Two of these screws fix each connector socket under a robot's deck, and a small circuit board is in turn screwed onto them. Datum: the deck's top face.
- The socket's flange must end up 4.3 mm below the datum however hard the screw is turned, since a soft gasket lies between.
- Behind the flange face is a closed M3 nut, 4.3 mm deep.
- The holes through deck and gasket are 4.3 and 4.2 mm wide.
- The socket's shell stands 1.9 mm above the deck. The board's plug rests on the screws and must clear the shell.
- The board's M2 screws reach down to 1.0 mm below the datum.
- Tightened with 0.4 N m using a common spanner; outdoor use.
- 1,200 a year.

A plain screw would squeeze the gasket by feel. This one has a 4 mm shoulder, 4.3 long, that stops on the flange while the hexagon rests on the deck, so the distance is fixed in metal.

Below the shoulder is a 4 mm M3 end, 0.3 short of the nut's closed foot. A 2.3 mm relief, 1.3 wide, lets the thread run out and the shoulder seat fully.

The head is 5 mm across flats and 2.4 high, which lifts the plug 0.5 mm over the shell. An M2 thread, 4.2 deep, enters from the head and gives the board's screw 3.4 mm of grip. Its drill stops 5 mm down, inside the shoulder, so at least 1 mm of wall surrounds the thread and the slender M3 end stays solid.

Brass C360, turned from hexagon bar, cuts such small threads cleanly; nickel plating protects it outdoors.

The part in CadQuery (millimetres):

```python
"""Jack screw."""

import cadquery as cq

WALL = 3
DECK_H = 54
THIN_GASKET_GAP = 1
JACK_AF = 5
JACK_H = 2.4
JACK_SHOULDER_D = 4  # it passes deck and gasket, seats on the socket's flange and so sets the gasket's squeeze
JACK_END, JACK_RELIEF = 4, (2.3, 1.3)  # the M3 end's length; diameter and width of its relief
JACK_THREAD, JACK_DRILL = 4.2, 5  # M2, blind within the shoulder

SOCKET_H = DECK_H - WALL - THIN_GASKET_GAP - 0.3  # top of the socket's flange; the deck's draft lowers the ceiling there
JACK_SEAT = SOCKET_H - DECK_H


def jack_profile():
    """(diameter, z) along the jack screw, from its tip to its head: M3 end, relief and shoulder."""
    tip, c = JACK_SEAT - JACK_END, 0.4
    neck, width = JACK_RELIEF
    return [
        (3 - 2 * c, tip),
        (3, tip + c),
        (3, JACK_SEAT - width),
        (neck, JACK_SEAT - width),
        (neck, JACK_SEAT),
        (JACK_SHOULDER_D, JACK_SEAT),
        (JACK_SHOULDER_D, 0),
    ]


profile = jack_profile()
shank = (
    cq.Workplane("XZ")
    .polyline([(0, profile[0][1]), *[(d / 2, z) for d, z in profile], (0, 0)])
    .close()
    .revolve(360, (0, 0, 0), (0, 1, 0))
)
jack = (
    cq.Workplane("XY")
    .polygon(6, JACK_AF, circumscribed=True)
    .extrude(JACK_H)
    .rotate((0, 0, 0), (0, 0, 1), 30)
    .union(shank)
)
for d, depth in ((2, JACK_THREAD), (1.6, JACK_DRILL)):  # M2
    jack = jack.cut(cq.Workplane("XY").workplane(offset=JACK_H).circle(d / 2).extrude(-depth))

result = jack
```
